A small upright servo motor needs its rotor shaft. The top end drives a planetary gearbox, the bottom end carries an encoder magnet.

Heights from the lower bearing's lower face:
- Magnet holder: spigot 6 × 2, shoulder at −2.5
- Bearing 608, bore 8: 0 to 7
- Rotor, bore 12, 28 long, bonded: 15 to 43, fitted from below
- Bearing 608: 49 to 56, fitted from above; its inner ring is 12.5 mm outside
- Motor pinion, bore 6 with a keyway for a 2 × 2 × 6 key: 62 to 70, fitted from above
- First carrier's sun: begins at 70.2 with a 4 mm hole, 5 deep, and relies on this shaft to centre it

3,000 rpm both ways, 0.38 N m at peak. Coil ends leave 29 mm free round the shaft. 600 a year.

The torque is small: even counted as 4.8 mm round at its keyway, the shaft sees about 18 MPa. Running true matters more, because the magnet, the rotor and the first gear stage all depend on this axis. It is turned from 42CrMo4 from both ends, then the journals are ground.

A 15 mm collar just above the rotor is its stop. Above that, an 11 mm step stops the upper bearing and touches only its inner ring. Below the rotor, the change from 12 to 8 mm stops the lower one. Both journals are 0.006 mm over size for a light press. The rotor and pinion seats are 0.03 mm under size, for bonding.

Above the pinion the shaft goes on as a 3.96 mm pilot, 4 mm long. It enters the sun of the next stage by 3.8 mm and centres it, so the floating carrier needs no bearing. At the foot, a 6.05 mm pocket, 2.5 mm deep, takes the magnet holder.

The part in OpenSCAD (millimetres):

```openscad
// Steering shaft, upright as in the motor.
//
// The part's z = 0 is its foot, 2.5 mm below the lower bearing's lower face. The Z_ stations count from 39 mm below that face.

$fn = 96;
eps = 0.01;

PILOT = 0.04;     // play of a pilot or a plain journal, off the shaft
JOURNAL = 0.006;  // a turning shaft is ground to k5 under its bearings
SLIP = 0.03;      // off a shaft whose hub is slid on and bonded
BOND = 0.05;      // glue gap
KEY_GRIP = 0.02;  // a shaft's keyway is P9
B608 = [8, 22, 7];
MAGNET = [6, 2.5];
INPUT_BORE = 6;
MOTOR_KEY = [2, 6, 1.2];  // width, length, depth in the shaft
ROTOR_OVERHANG = 2;
SHAFT_POCKET = 2.5;
Z_HOUSING = 43;
S_PLANET_W = 8;
S_PILOT = 4;
S_PILOT_L = 4;
Z_PLANETS = 101;
STEERING_MOTOR = [46, 26, 12, 24];  // stator outside and bore, rotor bore, stack
Z_SHAFT_END = 36.5;
Z_STATOR = 56;
Z_MOTOR_ROOM = 88;
Z_STATOR_TOP = Z_STATOR + STEERING_MOTOR[3];
Z_SHIELD_TOP = Z_HOUSING + 3;
Z_MOTOR_KEY = Z_PLANETS + S_PLANET_W / 2;
Z_SHAFT_TOP = Z_PLANETS + S_PLANET_W + S_PILOT_L;
EDGE = 0.3;  // lead-in chamfer on every outer corner

// Each step is [diameter, station where it ends].
STEERING_SHAFT = [
    [B608[0] + JOURNAL, Z_SHIELD_TOP],
    [STEERING_MOTOR[2] - SLIP, Z_STATOR_TOP + ROTOR_OVERHANG],
    [15, Z_MOTOR_ROOM - 3],
    [11, Z_MOTOR_ROOM],
    [B608[0] + JOURNAL, Z_PLANETS],
    [INPUT_BORE - SLIP, Z_PLANETS + S_PLANET_W],
    [S_PILOT - PILOT, Z_SHAFT_TOP]
];

// [radius, z] along the outside, with the outer corners chamfered.
function step_points(steps, start, edge) = [
    for (k = [0 : len(steps) - 1])
        let (
            r = steps[k][0] / 2,
            low = k == 0 ? 0 : steps[k - 1][1] - start,
            high = steps[k][1] - start,
            first = k == 0 || steps[max(k - 1, 0)][0] < steps[k][0],
            last = k == len(steps) - 1 || steps[min(k + 1, len(steps) - 1)][0] < steps[k][0]
        )
        each concat(
            first ? [[r - edge, low], [r, low + edge]] : [[r, low]],
            last ? [[r, high - edge], [r - edge, high]] : [[r, high]]
        )
];

module turned_shaft() {
    pocket_r = (MAGNET[0] + BOND) / 2;
    rotate_extrude()
        polygon(concat(
            [
                [0, Z_SHAFT_TOP - Z_SHAFT_END],
                [0, SHAFT_POCKET],
                [pocket_r, SHAFT_POCKET],
                [pocket_r, EDGE],
                [pocket_r + EDGE, 0]
            ],
            step_points(STEERING_SHAFT, Z_SHAFT_END, EDGE)
        ));
}

// Round-ended, along y.
module key_outline(key, less = 0) {
    hull()
        for (side = [-1, 1])
            translate([0, side * (key[1] - key[0]) / 2])
                circle(d = key[0] - less);
}

module shaft_keyway(key, shaft_d, z) {
    translate([shaft_d / 2 - key[2], 0, z])
        rotate([90, 0, 90])
            linear_extrude(2 * key[0])
                key_outline(key, KEY_GRIP);
}

difference() {
    turned_shaft();
    shaft_keyway(MOTOR_KEY, INPUT_BORE, Z_MOTOR_KEY - Z_SHAFT_END);
}
```
